Warehouse robots show their state through lit corners, and this lens closes one such corner of a 3 mm formed ABS shell; 800 are needed a year, for indoor use. Measured from the floor and the robot's centre, the shell's side lies 408 mm out at height 47, leans in by 1 degree and turns the corner at a radius of 180 mm; its opening runs from 47 to 68 mm high, from a rear edge 288 mm ahead of the axle that slopes forward by 25 degrees, round to an end panel's opening 317 mm from the centreline that slopes in by 20 degrees. Behind it an LED strip stands at a radius of 163 mm about the corner's centre, 52 to 62 mm high, and a bumper just below stands at least 7 mm farther out. From height 73 up the shell's side is sunk by 5.2 mm, back from an edge 303 mm ahead of the axle that slopes forward by 20 degrees.

The lens should look like part of the shell, so its outer face follows the same corner and the same 1 degree of lean, and its wall is 3 mm too. That leaves about 14 mm to the LEDs. Opal polycarbonate spreads their points over this distance and takes knocks; the bumper in front meets most of them first. The curved, leaning face and the quantity make it a moulding.

Screws would show and would crowd the LEDs, so the lens is bonded. A lip 2 mm thick rises behind the shell, 10 mm above the opening's edge. It follows the shell's inside at a distance of 0.5 mm, which is the glue's room. It also starts 3 mm below that edge, to join the lens over some height. Toward the rear it ends 318 mm ahead of the axle, clear of the shell's sunk side.

The wall of a formed 3 mm shell easily varies by 0.3 mm. At a distance of 0.1 mm the lip could foul it by 0.2 mm and squeeze out the glue. At 0.5 mm the glue keeps 0.2 to 0.8 mm, so it is a gap-filling one. The lip then doesn't set how far out the lens sits; a jig holds its outer face flush with the shell's until the glue has set.

Against the shell the visible edge keeps a gap of 0.3 mm. At the end panel the lens stops at the shell's own cut line, so that panel, shell and lens meet in one straight joint.

The part in build123d (millimetres):

```python
"""Left light."""

import functools
from math import cos, radians, sqrt, tan
from build123d import *

BODY = (408, 557, 900, 180)
SIDES = (-1, 1)  # right, left
WALL, DRAFT = 3, 1
SKIRT_Z = 47
LIDAR_Y = 460
TRIM_R = 4  # corners of routed openings
SHELL_GAP = 1
LIGHT_Z, LIGHT_Y, LIGHT_ANGLE = 68, 288, 25
LIGHT_LIP, LIGHT_LAP, LIGHT_LIP_T, GLUE = 10, 3, 2, 0.5  # bonding lip; the glue fills what the formed shell's wall varies by
LIGHT_GAP = 0.3  # visible, against the shell
PANEL_X, PANEL_Z, PANEL_ANGLE = 316, 167, 20


def turns(plan, inset=0):
    """Where the straight side meets the corner, and where the corner meets the bowed end."""
    w, l, big, r = (v - inset for v in plan)
    x = (w - r) * big / (big - r)
    return (w, sqrt((big - r) ** 2 - (w - r) ** 2) - big + l), (x, sqrt(big ** 2 - x ** 2) - big + l)


def outline(plan, inset=0):
    (w, side), (x, y) = turns(plan, inset)
    with BuildSketch() as s:
        with BuildLine():
            for k in SIDES:
                Line((k * w, -k * side), (k * w, k * side))
                RadiusArc((k * w, k * side), (k * x, k * y), inset - plan[3])
                RadiusArc((k * x, k * y), (-k * x, k * y), inset - plan[2])
                RadiusArc((-k * x, k * y), (-k * w, k * side), inset - plan[3])
        make_face()
    return s.sketch


def lean(z):
    return (z - SKIRT_Z) * tan(radians(DRAFT))


def panel_outline(grow=0, low=SKIRT_Z - 20):
    """The trapezoid of an end panel, seen from the front."""
    half = lambda z: PANEL_X + grow / cos(radians(PANEL_ANGLE)) - (z - SKIRT_Z) * tan(radians(PANEL_ANGLE))
    top = PANEL_Z + grow
    with BuildSketch() as s:
        Polygon((-half(low), low), (half(low), low), (half(top), top), (-half(top), top), align=None)
        fillet(s.vertices().group_by(Axis.Y)[-1], TRIM_R + 2 + grow)
    return s.sketch


def light_outline(grow=0):
    """The notch of a corner light, seen from the side."""
    y = lambda z: -LIGHT_Y + grow - (z - SKIRT_Z) * tan(radians(LIGHT_ANGLE))
    low, top = SKIRT_Z - 20, LIGHT_Z + grow
    with BuildSketch() as s:
        Polygon((y(low), low), (y(top), top), (-BODY[1] - 20, top), (-BODY[1] - 20, low), align=None)
        fillet(s.vertices().group_by(Axis.Y)[-1].sort_by(Axis.X)[-1], TRIM_R + grow)
    return s.sketch


def wall_band(inset, z0, z1):
    """The solid inside the leaning wall, between two heights."""
    with BuildPart() as p:
        loft([Pos(0, 0, z) * outline(BODY, inset + lean(z)) for z in (z0, z1)], ruled=True)
    return p.part


def light_body():
    """The solid under the outer faces of the left front light: its lens, and the lip that is bonded inside the shell."""
    with BuildPart() as lip:
        add(wall_band(WALL + GLUE, LIGHT_Z - LIGHT_LAP, LIGHT_Z + LIGHT_LIP))
        split(bisect_by=Plane((0, -LIGHT_Y - 30, LIGHT_Z), z_dir=(0, -1, -0.2)))
    with BuildPart() as p:
        add(wall_band(0, SKIRT_Z, LIGHT_Z))
        extrude(Plane.YZ.offset(PANEL_X - 50) * light_outline(-LIGHT_GAP), amount=BODY[0], mode=Mode.INTERSECT)
        add(lip.part)
        split(bisect_by=Plane.YZ.offset(PANEL_X - 40))
    return p.part


@functools.cache
def make_left_light():
    with BuildPart() as p:
        add(light_body())
        add(wall_band(WALL, SKIRT_Z - 1, LIGHT_Z - LIGHT_LAP), mode=Mode.SUBTRACT)
        add(wall_band(WALL + GLUE + LIGHT_LIP_T, SKIRT_Z, LIGHT_Z + LIGHT_LIP + 1), mode=Mode.SUBTRACT)
        extrude(Plane.XZ.offset(LIDAR_Y) * panel_outline(SHELL_GAP), amount=150, mode=Mode.SUBTRACT)
    return p.part


result = make_left_light()
```
